- A sliding tray rests on ball-bearing rollers that run inside its aluminium side rails. This part protects the rail where the rollers press up against it.
- The run in the rail is 16 mm deep and 39 mm high. The rollers are 35 mm across and 11 mm wide, and lie 2 to 13 mm in from the run's mouth, give or take 1 mm.
- Along the rail, measured from its middle, the rollers' centres travel between -320 and +510 mm. Stop pins close the run at -339.5 and +529.5 mm.
- 2 mm of play must remain under the rollers, for the bow of the welded tray.
- Load: 3 kN on one roller. Splashes are possible.
- 400 a year.

Pressing 3 kN through a hard roller onto bare aluminium gives a contact pressure of about 550 MPa, and the rail would soon be grooved. On steel the figure rises to about 780 MPa, but hard-rolled 301 spring steel bears it and doesn't rust when splashed.

The height settles the thickness: 39 - 35 - 2 leaves 2 mm. The strip is 14 mm wide and lies in the middle of the 16 mm run, so the roller stays on it even when it stands 1 mm off.

It is 864.4 mm long. That reaches 17 mm past the last contact at both ends and stops 2.3 mm short of the pins. The strip is cut flat by laser and bonded to the run's roof, so no screw head stands in the rollers' way.

CAD program (build123d, mm):

```python
"""Wear strip."""

from build123d import *

SEAM = 0.3
STRIP_W = 14
STRIP_T = 2
TRAY_TRAVEL = 150  # how far the tray slides forward over the rollers
BEAM_X = (-170, 510)
TRAY_ROLLER = (15, 35, 11, 21.4)  # 6202: bore, outside, width, inner ring


def block(xs, ys, zs, mode=Mode.ADD):
    with Locations((min(xs), min(ys), min(zs))):
        Box(abs(xs[1] - xs[0]), abs(ys[1] - ys[0]), abs(zs[1] - zs[0]), align=Align.MIN, mode=mode)


def around(size, centre=0):
    return centre - size / 2, centre + size / 2


RUN_ENDS = (BEAM_X[0] - TRAY_TRAVEL - TRAY_ROLLER[1] / 2, BEAM_X[1] + TRAY_ROLLER[1] / 2)

with BuildPart() as strip:
    block((RUN_ENDS[0] + SEAM, RUN_ENDS[1] - SEAM), around(STRIP_W), (0, STRIP_T))

result = strip.part
```
